A drone's powder tank hangs by one point so that a crew can slide it on and off. This part closes the hole in the tank's top and is that point. 500 a year.

Zero is the tank's flat top: steel 2.28 mm thick, flat over 84 mm, with a 78 mm hole; the part is welded on. Above it the aircraft's hanger has a slot 20.5 mm wide. The tank rests on the slot's two ledges, which lie 46.7 mm up. Over them is a pocket 40 mm wide and 8.5 mm high. The tank rises into the pocket, slides forward and settles on the ledges. A screw then presses down from the pocket's roof, and an 8 mm cross pin passes behind, its axis 25 mm from the tank's.

The full tank weighs 20 kg; allow 3 g. Inside, 12 bar works on the part, 21 at proof.

Pressure loads this part more than weight does: 21 bar on a 78 mm hole pushes with 10 kN, while the tank at 3 g pulls with 590 N. So the flange decides the sizes and the stem follows the slot.

I turn it in one piece from S355 bar. That wastes chips, but leaves no weld between stem and flange, and the steel matches the tank for welding.

A 77.6 mm pilot, 2 mm deep, centres the part in the hole. The 82 mm flange covers the hole's edge for a weld all round. Within the pilot the disc is at least 5 mm thick and thickens toward the stem, but the lip that reaches the weld has only 3 mm. Taken as clamped there, the lip bends with 0.75 × 2.1 × 41² / 3² = 294 MPa at proof and 168 MPa at 12 bar. The tank's domed top, 380 mm in radius, also stretches it with 2.1 × 380 / (2 × 3) = 133 MPa at proof and 76 MPa at 12 bar. Together that is at least 427 and 244 MPa, as the dome pulls below the lip's middle and so bends it further. S355 bar this thick yields at 315 MPa, so the lip as drawn yields at proof. The flange must be 7 mm thick right out to its edge. That brings the 427 MPa down to 54 + 57 = 111 MPa and leaves room for the further bending.

The 20 mm stem slides in the slot with 0.25 mm a side. The head is 39 mm across, so 9 mm rests on each ledge, and the cross pin passes 1.5 mm behind it. Its 7.5 mm height leaves 1 mm for lifting on. A chamfered top edge helps it enter.

The model, in build123d:

```python
"""Tank spigot."""

import math
from build123d import *

PITCH = {2.5: 0.45, 3: 0.5, 4: 0.7, 5: 0.8, 6: 1, 8: 1.25, 10: 1}  # thread pitches: coarse, but fine for M10; this part has no threads
UP = (0, 0, 1)


def sin(degrees):
    return math.sin(math.radians(degrees))


def cos(degrees):
    return math.cos(math.radians(degrees))


SPLAY = 20
SKID_X = 374
FOOT_D = 46
SKID_Z = FOOT_D / 2
COLLAR_EYE = 27
BRACE_AT, RAIL_AT, BAR_AT = 262, 376, 568
(BRACE_X, BRACE_Z), (RAIL_X, RAIL_Z), (BAR_X, BAR_Z) = [(SKID_X - t * sin(SPLAY) - COLLAR_EYE * cos(SPLAY), SKID_Z + t * cos(SPLAY) - COLLAR_EYE * sin(SPLAY)) for t in (BRACE_AT, RAIL_AT, BAR_AT)]
BAR_H = 8
BEAM_TOP = BAR_Z - BAR_H / 2
SPIGOT_D = 20
HEAD_D = 39
HEAD_T = 7.5
LEDGE_TOP = 19
TANK_D = 348
TANK_Z = 393
TANK_SKIRT = 45.5
TANK_KNUCKLE = 58
TANK_CROWN = 380
TANK_FLAT_R = 42
TANK_HOLE_D = 78
BOSS_R, BOSS_PILOT_R = TANK_FLAT_R - 1, TANK_HOLE_D / 2 - 0.2  # the welded flanges cover the shells' flat middles
CROWN_ANGLE = math.degrees(math.asin((TANK_D / 2 - TANK_KNUCKLE) / (TANK_CROWN - TANK_KNUCKLE)))
CROWN_CENTRE = math.sqrt(TANK_CROWN ** 2 - TANK_FLAT_R ** 2)
SHELL_H = CROWN_CENTRE - (TANK_CROWN - TANK_KNUCKLE) * cos(CROWN_ANGLE) + TANK_SKIRT
TANK_TOP = TANK_Z + SHELL_H
HEAD_Z = BEAM_TOP + LEDGE_TOP - TANK_TOP
SPIGOT = [(0, -2), (BOSS_PILOT_R, -2), (BOSS_PILOT_R, 0), (BOSS_R, 0), (BOSS_R, 3), (HEAD_D / 2, 5), (SPIGOT_D / 2, 5), (SPIGOT_D / 2, HEAD_Z), (HEAD_D / 2, HEAD_Z),
          (HEAD_D / 2, HEAD_Z + HEAD_T - 1.5), (HEAD_D / 2 - 1.5, HEAD_Z + HEAD_T), (0, HEAD_Z + HEAD_T)]
CUT = Mode.SUBTRACT


def outline(points, plane=Plane.XY):
    """A sketch through (x, y), or (x, y, corner radius)."""
    if sum(a[0] * b[1] - b[0] * a[1] for a, b in zip(points, [*points[1:], points[0]])) < 0:
        points = points[::-1]
    with BuildSketch(plane) as sketch:
        Polygon(*[p[:2] for p in points], align=None)
        for x, y, radius in [p for p in points if len(p) > 2]:
            fillet(sketch.vertices().sort_by_distance((x, y, 0))[0], radius)
    return sketch.sketch


def turned(profile, at=(0, 0, 0), way=UP, mode=Mode.ADD):
    """Revolves (radius, height) about an axis."""
    axis = Plane(at, z_dir=way)
    revolve(outline(profile, Plane(at, x_dir=axis.x_dir, z_dir=-axis.y_dir)), Axis(at, way), mode=mode)


def rod(d, length, at=(0, 0, 0), way=UP, mode=Mode.ADD, draft=0):
    """A round boss or hole that starts at a point, and narrows by its draft."""
    tip = d / 2 - length * sin(draft) / cos(draft)
    add(Solid.make_cone(d / 2, tip, length, Plane(at, z_dir=way)) if draft else Solid.make_cylinder(d / 2, length, Plane(at, z_dir=way)), mode=mode)


def drill(holes):
    for hole in holes:
        rod(hole.d, hole.depth, hole.at, hole.way, CUT)
        if hole.kind == "tap":
            rod(hole.d - PITCH[hole.d], hole.depth + 3 * PITCH[hole.d], hole.at, hole.way, CUT)


profile = SPIGOT
holes = ()

with BuildPart() as piece:
    turned(profile)
    drill(holes)

result = piece.part
```
